The front roller of a pool robot needs a brush for its right end. The roller is a PVC tube of 63 mm diameter, with its axis 58 mm above the pool floor. Measured from the roller's middle, a centre brush ends at 96 mm and the chassis begins at 167 mm. The arch above the roller has a radius of 62 mm.

It turns either way at 42 rpm and must sweep tile, concrete and liner without scratching. The drag should stay even through the turn, as the robot has little grip to spare. A mirrored brush at the other end will balance any sideways push. It has to stay put on the tube without glue, so that it can be replaced.

Chlorinated water, sun, 20,000 a year.

Soft EPDM will not scratch, and stands chlorine and sun. Sleeve and fins are one moulding, 68 mm long.

The sleeve's bore is 61.6 mm, so it stretches by 1.4 mm on the tube and holds by its own grip. Its wall is 2.4 mm.

Sixteen fins reach a radius of 58 mm as moulded. On the tube the stretched sleeve carries them about 0.65 mm further out, so they press lightly on the floor. They taper from about 2.2 mm at the root to 1.2 mm at the tip, so the bend spreads along the fin and does not gather at the root. Straight fins would strike the floor one after another. These twist by 33 degrees over the length, more than the 22.5 degrees between neighbours, so the next fin lands before the last one leaves.

A slit 3.4 mm wide divides the fins in the middle, down to a radius of 40 mm. The mould parts there, and each half has only about 16 degrees of twist to strip from the rubber.

The model, in build123d:

```python
"""Right brush. Its axis is z, which points outboard; z = 0 is its inner end, 96.5 mm from the roller's middle."""

import math
from functools import cache
from build123d import *

BRUSH_R, SLEEVE_R, SLIT_R, SLEEVE_BORE = 58, 33.2, 40, 61.6  # the sleeves are stretched on the tube
END_L = 68
END_FINS = 16
END_TWIST = 33
Z = Vector(0, 0, 1)
CUT = Mode.SUBTRACT


def tan(degrees):
    return math.tan(math.radians(degrees))


def rod(at, way, d, length, draft=0.0):
    """A boss, pin or hole: d at its start, narrowing by the draft."""
    plane = Plane(at, z_dir=way)
    if draft:
        return Solid.make_cone(d / 2, d / 2 - length * tan(draft), length, plane)
    return Solid.make_cylinder(d / 2, length, plane)


def turned(profile):
    """An outline in radius and z, turned about z."""
    return Solid.revolve(Face(Wire.make_polygon([(r, 0, z) for r, z in profile])), 360, Axis.Z)


def brush_section(fins):
    with BuildSketch() as s:
        Circle(SLEEVE_R)
        with PolarLocations(0, fins):
            Polygon((SLEEVE_R - 1, -1.1), (BRUSH_R, -0.6), (BRUSH_R, 0.6), (SLEEVE_R - 1, 1.1), align=None)
    return s.sketch.face()


def end_brush(hand):
    with BuildPart() as p:
        add(Solid.extrude_linear_with_rotation(brush_section(END_FINS), (0, 0, 0), (0, 0, END_L), hand * END_TWIST))
        add(rod((0, 0, -1), Z, SLEEVE_BORE, END_L + 2), mode=CUT)
        add(turned(((SLIT_R, END_L / 2 - 1.7), (BRUSH_R + 2, END_L / 2 - 1.7), (BRUSH_R + 2, END_L / 2 + 1.7), (SLIT_R, END_L / 2 + 1.7))), mode=CUT)
    return p.part


@cache
def make_right_brush():
    return end_brush(-1)


result = make_right_brush()
```
